When a robot's base or shoulder axis overruns its travel, a cast dog meets a cast lug. Please design the cushion between them. One goes on each flank of two dogs, four to a robot, so 1,200 a year, all alike.

The flat of a flank is at least 38 mm long, measured outward from the axis. Measured the same way, the lug's flat is 34 mm long at the base and as little as 23 mm at the shoulder. Dog and lug overlap by at least 14 mm across that. The cushion's middle sits 137 mm from the axis. The dogs will be cut back to suit its thickness, up to 12 mm.

Normally nothing touches. In a runaway the shoulder motor pushes with 1,029 N m, the base motor with 900 N m. Grease and coating powder get on it, and the owner's fitter must be able to replace it on the spot.

A plain block does the job: 34 × 14 mm and 10 mm thick, die-cut from nitrile sheet, which stands the grease. It is glued to the flank, so a fitter can scrape it off and stick on a new one. With no holes and no handed shape, one piece fits all four places.

The 14 mm fills the overlap, and 34 mm is the length of the longer lug's flat. The worst push is 1,029 / 0.137 = 7,500 N on the 23 × 14 mm that the shoulder's lug covers, or 23 MPa. Nitrile goes nearly flat under that. The block therefore softens a slow touch and the first instant of a hard one, and then the castings take the load. After a real crash it is a spare part. The 1.5 mm corner radii keep the cutting rule simple.

CAD program (build123d, mm):

```python
"""Buffer."""

import math
from build123d import *

BUFFER = (34, 14, 10)


def outline(circles, grow=0):
    """A face bounded by arcs of the circles (x, y, r) and their tangents, anticlockwise; a negative r is a hollow."""
    rounds = [(Vector(x, y), r + grow) for x, y, r in circles]
    pairs = list(zip(rounds, rounds[1:] + rounds[:1]))
    normals = [math.atan2((b - a).Y, (b - a).X) - math.acos((r - s) / (b - a).length) for (a, r), (b, s) in pairs]
    on = lambda centre, r, angle: centre + Vector(math.cos(angle), math.sin(angle)) * r
    edges = []
    for k, ((a, r), (b, s)) in enumerate(pairs):
        came, goes = normals[k - 1], normals[k]
        sweep = (goes - came) % math.tau if r > 0 else -((came - goes) % math.tau)
        edges += [Edge.make_three_point_arc(on(a, r, came), on(a, r, came + sweep / 2), on(a, r, goes)), Edge.make_line(on(a, r, goes), on(b, s, goes))]
    return Face(Wire(edges))


def oblong(w, h, r, x=0, y=0):
    return [(x + i * (w / 2 - r), y + j * (h / 2 - r), r) for i, j in ((-1, -1), (1, -1), (1, 1), (-1, 1))]


shape = outline(oblong(*BUFFER[:2], 1.5))
thickness = BUFFER[2]
holes = ()
window = None

with BuildPart() as part:
    extrude(shape, amount=thickness)
    if window:
        extrude(window, amount=thickness, mode=Mode.SUBTRACT)
    for d in sorted({d for _, _, d in holes}):
        with Locations(*[(x, y) for x, y, size in holes if size == d]):
            Hole(d / 2)

result = part.part
```
